Design the rotor that carries six capped tubes at up to 5,600 rpm. Each tube has a body of 10.8, a rim of 13 and a length of 40 mm, and pulls outward with 41 N. The tips must run at least 44 mm from the axis, and everything must stay within radius 54.

It sits on a metal hub. From the hub's datum plane, z up: spindle 6 mm thick, up to z 14.7; neck 4.5 mm from z −1 to 0.55, then a 45° flank out to the spindle; 15° cone, radius 5.8 at z −1, widening down to z −3.2; below it, to z −6.5, a triangular prism with flats 3.7 from the axis and corners at 7.3.

A fixed rubber cover ends at z 0 with an opening of radius 11.6. The rotor moves 2 mm sideways and 1 mm down.

It must go on at any angle and come off by hand at no more than 25 N. It is washed often. We make 10,000 a year and can't balance them singly.

Balance has to come from the mould, so everything repeats evenly round the axis. ABS is injected through six gates on a hidden rim.

The tubes hang in 11 mm holes, 48° from upright, which puts the tips at 19 + 39 × sin 48° = 48 mm. The 2.8 mm dish lies square to each hole's axis. A ring under the skirt cradles each tube 10 mm below its rim and keeps the 41 N from levering on the hole alone.

A sleeve with a 6.06 mm bore keeps the rotor upright on the spindle. Slits part it into four fingers. Their barbs stay bent 0.2 mm against the 45° flank and pull the rotor onto the cone.

Twelve pointed teeth leave 60° gaps that fit the hub's corners. Their points turn the corners into line from any angle.

The neck ends 1.3 mm above the cover, which leaves 0.3 mm when the drive sinks.

The model, in FreeCAD:

```python
"""Rotor."""

import math
import FreeCAD as App
import Part
from FreeCAD import Vector

DRAFT = 0.6
SPINDLE_D = 6
SPINDLE_L = 14.7
FLANK_Z = 1.3
CONE_R, CONE_TOP, CONE_FOOT, CONE_LEAN = 5.8, -1, -3.2, 15  # centres the rotor
KEY_R = 7.4
TEETH, TOOTH_GRIP, TOOTH_POINT = 12, 0.8, 2.9  # the rotor's pointed teeth turn the hub's corners into line
PLACES = 6
TUBE_HOLE = 11
TUBE_LEAD = 0.5
TUBE_TILT = 48
MOUTH_R, MOUTH_Z, ROTOR_R, ROTOR_H, SKIRT_Z, DISH_Z, NECK_R = 19, 18, 36, 25.5, 15, 11.3, 12.8
DISH_T, ROTOR_BORE, FINGER_ROOT, BARB, BARB_PRELOAD = 2.8, SPINDLE_D + 0.06, DISH_Z - 2, 0.55, 0.2
BARB_Z = FLANK_Z - BARB + BARB_PRELOAD
BELL_R, BELL_END = 9, CONE_FOOT - TOOTH_GRIP - TOOTH_POINT
ORIGIN, Z_AXIS = Vector(0, 0, 0), Vector(0, 0, 1)
TUBE_AXIS = App.Placement(Vector(MOUTH_R, 0, MOUTH_Z),
                          App.Rotation(Vector(0, 1, 0), -TUBE_TILT) * App.Rotation(Z_AXIS, 90))


def post(x, y, z, d, height, draft=DRAFT):
    """A drafted round with the diameter d at its free end z; it widens over height, upward or downward."""
    return Part.makeCone(d / 2, d / 2 + abs(height) * math.tan(math.radians(draft)), abs(height),
                         Vector(x, y, z), Vector(0, 0, 1 if height > 0 else -1))


def dish(z, depth=0.0):
    """Radius and height of a point so deep under the rotor's cone."""
    tilt = math.radians(TUBE_TILT)
    return MOUTH_R + (z - MOUTH_Z) / math.tan(tilt) + depth / math.sin(tilt), z


def cone(z):
    """Radius and height of a point on the cone that centres the rotor."""
    return CONE_R + (CONE_TOP - z) * math.tan(math.radians(CONE_LEAN)), z


def polygon(points):
    """A closed wire through the points."""
    return Part.makePolygon(points + points[:1])


def rounded_profile(points, radii):
    """A face in the XZ plane with the corners in radii rounded; the last point stays sharp."""
    corners = [Vector(x, 0, z) for x, z in points]
    edges, end = [], corners[-1]
    for i, corner in enumerate(corners):
        radius = radii.get(points[i])
        if radius is None:
            edges.append(Part.LineSegment(end, corner).toShape())
            end = corner
            continue
        back = (corners[i - 1] - corner).normalize()
        ahead = (corners[(i + 1) % len(corners)] - corner).normalize()
        half_angle = back.getAngle(ahead) / 2
        reach = radius / math.tan(half_angle)
        start = corner + back * reach
        middle = corner + (back + ahead).normalize() * (radius / math.sin(half_angle) - radius)
        edges.append(Part.LineSegment(end, start).toShape())
        end = corner + ahead * reach
        edges.append(Part.Arc(start, middle, end).toShape())
    return Part.Face(Part.Wire(edges))


bore, barb, rim, roof = ROTOR_BORE / 2, SPINDLE_D / 2 - BARB, SKIRT_Z - 0.4, FINGER_ROOT
mouth, teeth_top, half = KEY_R + 0.2, CONE_FOOT + 0.4, math.pi / TEETH

# its flanks lie 0.1 off the hub's flats
root, crest = mouth + 0.1, mouth / 2 / math.cos(math.pi / 3 - half)
sections = [polygon([Vector(crest, 0, z), Vector(root, crest - root, z), Vector(root, root - crest, z)])
            for z in (teeth_top, BELL_END + TOOTH_POINT)]
tooth = Part.makeLoft(sections + [Part.Vertex(root, 0, BELL_END)], True, True)
tooth = tooth.cut(post(0, 0, teeth_top, 2 * cone(CONE_FOOT)[0], -5))
teeth = [tooth.rotated(ORIGIN, Z_AXIS, (k + 0.5) * 360 / TEETH) for k in range(TEETH)]

rounded = {(4.3, SPINDLE_L - 0.2): 0.6, dish(12.9): 2, dish(ROTOR_H): 2, (28.2, ROTOR_H): 1.8, (29.6, 22): 3, (ROTOR_R + 0.6, rim): 0.7}
boss, *dish_and_skirt = rounded
hidden = {(30.3, 18.5): 0.5, (28, 21.6): 0.6, dish(21.6, DISH_T): 0.6, (bore + 1.35, roof): 0.4}
behind_ring, before_ring, crest, finger = hidden
profile = rounded_profile([
    (bore + 0.055, SPINDLE_L - 0.2), boss, (5.2, DISH_Z), (11.2, DISH_Z), (11.5, DISH_Z + 0.5), *dish_and_skirt, (ROTOR_R - 2, rim),
    behind_ring, (30.2, rim + 0.1), (28.1, rim + 0.1), before_ring,  # ring that cradles the tubes 10 below their rims
    crest, dish(7.1, DISH_T), (NECK_R, 1.3), (NECK_R - 1.6, 1.3), (NECK_R - 1.7, roof),
    (BELL_R + 0.18, roof), (BELL_R, BELL_END), (mouth + 0.05, BELL_END), (mouth, teeth_top),  # bell that sits on the hub
    cone(teeth_top), cone(CONE_TOP + 0.4), (CONE_R - 0.23, roof),
    finger, (bore + 1, CONE_TOP + 0.4), (bore, CONE_TOP + 0.4),  # sleeve with a barb round its end
    (barb, BARB_Z - 0.2), (barb, BARB_Z), (bore - 0.08, BARB_Z + bore - 0.08 - barb),
], {**rounded, **hidden})
# the seam of the round faces runs through a slit and a gusset
rotor = profile.rotated(ORIGIN, Z_AXIS, 57).revolve(ORIGIN, Z_AXIS, 360)

# slits part the sleeve into four fingers
sections = []
for z in (roof, CONE_TOP):
    grow = (roof - z) * math.tan(math.radians(DRAFT))
    x, y = 3.6 / 2 + grow, 2.3 / 2 + grow
    sections.append(polygon([Vector(3.2 - x, -y, z), Vector(3.2 + x, -y, z), Vector(3.2 + x, y, z), Vector(3.2 - x, y, z)]))
slit = Part.makeLoft(sections, True, True)
slits = [slit.rotated(ORIGIN, Z_AXIS, 45 + k * 90) for k in range(4)]

# two gussets behind each tube
gusset = Part.Face(polygon([Vector(29, -0.8, SKIRT_Z), Vector(34.3, -0.8, SKIRT_Z), Vector(29, -0.8, 20.5)])).extrude(Vector(0, 1.6, 0))
gussets = [gusset.rotated(ORIGIN, Z_AXIS, k * 360 / PLACES + side) for k in range(PLACES) for side in (-3, 3)]

tube = Part.makeCylinder(TUBE_HOLE / 2, 12, Vector(0, 0, -TUBE_LEAD - 12))
tube = tube.fuse(Part.makeCone(TUBE_HOLE / 2, TUBE_HOLE / 2 + 1.6, 1.6, Vector(0, 0, -TUBE_LEAD)))  # lead-in
tube.Placement = TUBE_AXIS
tubes = [tube.rotated(ORIGIN, Z_AXIS, k * 360 / PLACES) for k in range(PLACES)]

rotor = rotor.fuse(teeth + gussets).removeSplitter()
result = rotor.cut(slits + tubes).removeSplitter()
Part.show(result)
```
